- Base of a post that holds the moving end of a cable chain on a robot track's carriage.
- Datum: the post's axis, on top of the drive plate that it stands on.
- Post: rectangular S235 tube 180 (x) × 100 (y), 5 thick.
- M8 threads in the drive plate at (−75, 70), (115, 70) and (115, −40); screw heads are 13 across.
- The drive plate ends at x = −100 and y = −57. An earth terminal begins at x = 142.
- Load: the chain pulls with 120 N along x, 225 up, and hangs with about 100 N, 70 outside the axis on the −y side. An oil pump, 5.5 kg with its oil, hangs on the post's +y face.
- It starts and stops with the carriage all day, indoors.
- One per track, so 40 a year.

Room for screws and weld decides the shape, because the load is small: 120 N × 225 mm = 27 N m, about 140 N on screws 190 apart.

The post stands almost at the drive plate's corner, so screws fit on two sides only. The foot is therefore off-centre: 230 × 142, with 10 and 7 mm beside the post toward the plate's edges, enough for a fillet weld, and 40 and 35 mm on the other two sides. There the screws sit 20 to 25 mm from the tube, so their heads clear the weld and a key goes straight down. It stops 12 mm short of the earth terminal.

It's 8 mm S235, laser cut with its three 9 mm holes and 8 mm corners. The load would allow less than 8. S235 matches the post it is welded to.

The model, in FreeCAD:

```python
"""Bracket foot."""

import FreeCAD as App
import Part
from FreeCAD import Vector

BRACKET_FOOT, BRACKET_FOOT_AT, BRACKET_FOOT_T = (230, 142), (15, 14), 8
BRACKET_SCREWS = [(-75, 70), (115, 70), (115, -40)]
CLEAR = {5: 5.5, 6: 6.6, 8: 9, 10: 11, 12: 13.5, 16: 17.5, 20: 22}
size = BRACKET_FOOT
at = BRACKET_FOOT_AT
thickness = BRACKET_FOOT_T
holes = BRACKET_SCREWS
d = CLEAR[8]

corner = Vector(at[0] - size[0] / 2, at[1] - size[1] / 2, 0)
plate = Part.makeBox(size[0], size[1], thickness, corner)
upright = [e for e in plate.Edges if abs(e.Length - thickness) < 1e-6]
plate = plate.makeFillet(8, upright)

for x, y in holes:
    plate = plate.cut(Part.makeCylinder(d / 2, thickness + 2, Vector(x, y, -1)))

result = plate
Part.show(result)
```
